Please design the piece that holds a paralysed hand up against a splint on its back, from under the palm. Axes: x toward the wrist, y toward the thumb, z up.

- Hinge: a 2 mm pin along x at y = -61.5, z = 57, in a fork 13.5 mm wide centred on x = -35. The fork's ears measure about 31 mm overall along x, and reach about 5.5 mm from the pin on the palm's side. It swings open by 60°.
- Far end: the splint's front edge is at x = -62 by the index finger, around y = 35, with its lower edge at z = 57. A 0.8 mm lace arrives there along x at y = 34.5, z = 67, and pulls with up to 50 N to shut the support.
- Hand: at x = -48 the palm spans y = -54 to 28 and is lowest at z = 42.7. A 1.5 mm soft pad goes between.
- The ball of the thumb must stay free, and so must the finger creases ahead of x = -85.

The palm gets warm and damp. 100 a year.

The shape comes from one person's palm, which suits powder printing in PA12. It is printed flat, so that the layers run along the band, which the hand bends.

The band follows the palm. It is 4 mm thick, and 6 mm at the horn's foot. Only the horn's upright side has about 3 mm, as the lace pulls along it, and the rim beside the hinge thins where the fork's ears pass. It crosses under the knuckles and is cut back diagonally behind them to leave the ball of the thumb free. Holes of 3.2 mm, 8 mm apart in each row, let air to the skin, except close to the hinge.

At the hinge a knuckle 13 mm long runs in the 13.5 mm fork. Its bore is 2.5 mm on the 2 mm pin, so it swings freely. The band is relieved beside it to pass the fork's ears.

The far end rises as a horn with a ledge that reaches 7 mm under the splint's lower edge. The ledge stops the closing movement there, rather than the hand. The lace passes through a 1.6 mm hole, which widens to 2.6 mm for its knot.

The lace sets these thicknesses. Until the ledge meets the splint, the lace turns down at the seam and can lift the horn with its full 50 N while the hand holds the band back. At y = 21 the horn's foot is only 8.5 mm wide: 50 x 13.5 = 675 N mm bend it with 13 MPa, and a twist of about 700 N mm adds 10 MPa of shear, while PA12 breaks at about 48 MPa. A foot of 2.8 mm would bend with 61 MPa. The 6 mm begin on a slant, because the stall of the bent thumb passes about 1 mm under the 4 mm band. At y = 13, where the band is 16 mm wide, 50 x 21.5 = 1075 N mm would give 25 MPa even at 4 mm all across.

The pin bears about 50 N too. Beside the knuckle, 50 x 13.1 = 655 N mm give 9 MPa if they spread over 26 mm; a 2 mm band with air holes would bear 57 MPa there. So the three rows nearest the hinge have no holes between x = -50 and -20. In the fourth row, 50 x 22.3 = 1115 N mm give 15 MPa if they spread over 41 mm, less four holes; a band of 2.6 mm would bear 35 MPa.

The model, in CadQuery:

```python
"""Palm support."""

import math
import cadquery as cq

FIT = 0.25  # between printed pieces that move on each other
HAND = [(-86, -58, 36, 41, 79, 2.8, 7), (-62, -61, 38, 39, 82, 2.8, 9), (-48, -59, 33, 38, 84, 2.8, 12), (-30, -55, 30, 35, 85.5, 2.7, 14),
        (-14, -54, 25, 32, 84.8, 2.6, 11.5), (2, -56, 19, 28, 82, 2.4, 8.5), (22, -57.5, 14, 25, 79.2, 2.3, 6.8)]
SPLINT_WALL = 3.2
HORN_X = -62  # where the palm support meets the splint
PLATE_EDGE, LEDGE_L, LEDGE_H = 57, 7, 7  # the plate's lower edge, and the horn's ledge under it
LACE_NOTCH = 2.6
LACE = [(-23, 22, 78.5), (-32, 24.3, 73.2), (-46, 28.5, 69), (HORN_X, 34.5, 67)]
PALM = [(HORN_X - 0.1, 41), (-72, 38), (-79, 28), (-81, 10), (-79, -20), (-75, -44), (-69, -55), (-52, -64), (-20, -62), (-12, -50), (-20, -22), (-45, 3), (-65, 13), (-72, 21), (-69, 28), (HORN_X - 0.1, 29)]
PALM_TOP = 55
PALM_BOW = [(-48, 55.5), (-60, 53), (-71, 48), (-84, 46)]
PALM_T, FOOT_T, FOOT_Y = 4, 6, 35  # thickness of the band and of the horn's foot, and where both end at the horn's upright side
PALM_FOOT = [(-84, 0), (-74, 13), (-69, 25)]  # the foot's thickness begins on this slant, clear of the bent thumb
PALM_HOLE, PALM_FIRST, PALM_STEP, PALM_PITCH = 3.2, (-57.8, -53), (-2.6, 4.6), 8
HINGE_Y = -61.5
HINGE_Z = 57
PIN_D = 2
KNUCKLE_D = 6
KNUCKLE_L = 13
EAR_ROOM = 13
CLIP_X = -35
CLIP_L = 30


def section(x, y0, y1, z0, z1, n):
    """The outline across X at x, y0 to y1 wide and z0 to z1 high. n: 2 an ellipse, 3 full, 6 nearly square."""
    y, z, edges = (y0 + y1) / 2, (z0 + z1) / 2, []
    for high in (z1 - z, z0 - z):
        turns = [k * math.pi / 200 for k in range(201)]
        fine = [cq.Vector(x, y + (y1 - y) * math.copysign(abs(math.cos(t)) ** (2 / n), math.cos(t)), z + high * round(math.sin(t), 9) ** (2 / n)) for t in turns]
        run = [0]
        for a, b in zip(fine, fine[1:]):
            run.append(run[-1] + (b - a).Length)
        points = [fine[0]]
        for k in range(1, 8):
            s = run[-1] * k / 8
            i = sum(r <= s for r in run) - 1
            points.append(fine[i] + (fine[i + 1] - fine[i]) * ((s - run[i]) / (run[i + 1] - run[i])))
        points.append(fine[-1])
        ways = [cq.Vector(0, 0, way * high).normalized() * (run[-1] / 8) for way in (1, -1)]
        edges.append(cq.Edge.makeSpline(points, tangents=ways, parameters=list(range(9)), scale=False))
    return cq.Wire.assembleEdges(edges)


def hermite(t, h, a, b, p, q):
    """The cubic from a with slope p to b with slope q, over a step h."""
    return (1 + 2 * t) * (1 - t) ** 2 * a + t * (1 - t) ** 2 * h * p + t * t * (3 - 2 * t) * b + t * t * (t - 1) * h * q


def even(rows, count):
    """Rows at even steps, on curves that pass through the given ones and never overshoot them."""
    steps = [math.hypot(b[0] - a[0], max(abs(v - u) for u, v in zip(a[1:5], b[1:5]))) for a, b in zip(rows, rows[1:])]
    rates = [[(v - u) / h for u, v in zip(a, b)] for a, b, h in zip(rows, rows[1:], steps)]
    slopes = [rates[0], *([2 * p * q / (p + q) if p * q > 0 else 0 for p, q in zip(a, b)] for a, b in zip(rates, rates[1:])), rates[-1]]
    out = []
    for i in range(count):
        s, k = i * sum(steps) / (count - 1), 0
        while k < len(steps) - 1 and s > steps[k]:
            s, k = s - steps[k], k + 1
        t, h = s / steps[k], steps[k]
        out.append([hermite(t, h, *column) for column in zip(rows[k], rows[k + 1], slopes[k], slopes[k + 1])])
    return out


def rod(plane, origin, d, length):
    """A cylinder that stands on the plane, or hangs under it if its length is negative."""
    return cq.Workplane(plane, origin=origin).circle(d / 2).extrude(length)


def block(x0, x1, y0, y1, z0, z1):
    return cq.Workplane("XY", origin=(x0, y0, z0)).box(x1 - x0, y1 - y0, z1 - z0, centered=False)


def prism(workplane, length, curve, corners=()):
    """A smooth curve, closed by straight lines through the corners, drawn out square to the plane."""
    outline = workplane.spline(curve)
    for corner in corners:
        outline = outline.lineTo(*corner)
    return outline.close().extrude(length)


def limb(rows, inside=None):
    """The splint's outer shape through the rows, or with inside the room within its wall and that much more."""
    wires = []
    for x, y0, y1, z0, z1, n, back in even(rows, 16):
        side, back = (0, 0) if inside is None else (SPLINT_WALL + inside, back + inside)
        wires.append(section(x, y0 + side, y1 - side, z0 + side, z1 - back, n))
    return cq.Workplane(obj=cq.Solid.makeLoft(wires))


def lace_notch():
    """Across the seam of splint and horn, where the lace is threaded."""
    return rod("XY", LACE[-1], LACE_NOTCH, 10)


def palm_outside():
    """The band's outside: the room for the hand, grown by the band's thickness, and by more at the horn's foot."""
    return (
        limb(HAND, -FOOT_T)
        .intersect(prism(cq.Workplane("XY"), 100, PALM_FOOT, [(-69, 45), (-85, 45), (-85, 0)]))
        .union(limb(HAND, -PALM_T))
        .intersect(block(-83, 0, -70, FOOT_Y, 0, PLATE_EDGE))
    )


def palm_holes():
    """The three rows nearest the hinge leave out its root, where the pin's load enters the band."""
    holes = [(PALM_FIRST[0] + PALM_PITCH * i + PALM_STEP[0] * j, PALM_FIRST[1] + PALM_STEP[1] * j) for j in range(12) for i in range(8)]
    holes = [(x, y) for x, y in holes if -68 < x < -24 - max(y + 30, 0) * 1.15 and (y > -43 or x < -50)]
    return cq.Workplane("XY", origin=(0, 0, PALM_TOP - 1)).pushPoints(holes).circle(PALM_HOLE / 2).extrude(-30)


def make_palm_support():
    """A perforated band under the knuckles, hinged at the little finger's edge; the lace draws its horn's ledge against the splint's edge."""
    ledge = block(HORN_X - 1, HORN_X + LEDGE_L, 29, 41, PLATE_EDGE - LEDGE_H, PLATE_EDGE)
    palm = (
        limb(HAND)
        .union(palm_outside())
        .cut(limb(HAND, 0))
        .intersect(prism(cq.Workplane("XY"), 100, PALM).union(ledge))
        .cut(block(-90, 0, -70, 27, PALM_TOP, 100))
        .cut(prism(cq.Workplane("XZ", origin=(0, -10, 0)), 60, PALM_BOW, [(-84, 60), (-48, 60)]))
    )
    for side in (1, -1):  # swings past the fork's ears
        palm = palm.cut(rod("YZ", (CLIP_X + side * KNUCKLE_L / 2, HINGE_Y, HINGE_Z), EAR_ROOM, side * (CLIP_L - KNUCKLE_L + 3) / 2))

    arm_w = KNUCKLE_D - 1.5
    arm = (
        cq.Workplane("YZ", origin=(CLIP_X - KNUCKLE_L / 2, HINGE_Y + 8 / 2, HINGE_Z - 7 / 2))
        .slot2D(math.hypot(8, 7) + arm_w, arm_w, math.degrees(math.atan2(-7, 8)))
        .extrude(KNUCKLE_L)
    )
    knuckle = arm.union(rod("YZ", (CLIP_X - KNUCKLE_L / 2, HINGE_Y, HINGE_Z), KNUCKLE_D, KNUCKLE_L))

    _, lace_y, lace_z = LACE[-1]
    return (
        palm.union(knuckle)
        .cut(rod("YZ", (CLIP_X - CLIP_L, HINGE_Y, HINGE_Z), PIN_D + 2 * FIT, 2 * CLIP_L))
        .cut(palm_holes())
        .cut(lace_notch())
        # for the lace and its knot
        .cut(rod("YZ", (HORN_X, lace_y, lace_z), 1.6, -20))
        .cut(rod("YZ", (HORN_X - 5, lace_y, lace_z), 2.6, -20))
    )


result = make_palm_support()
```
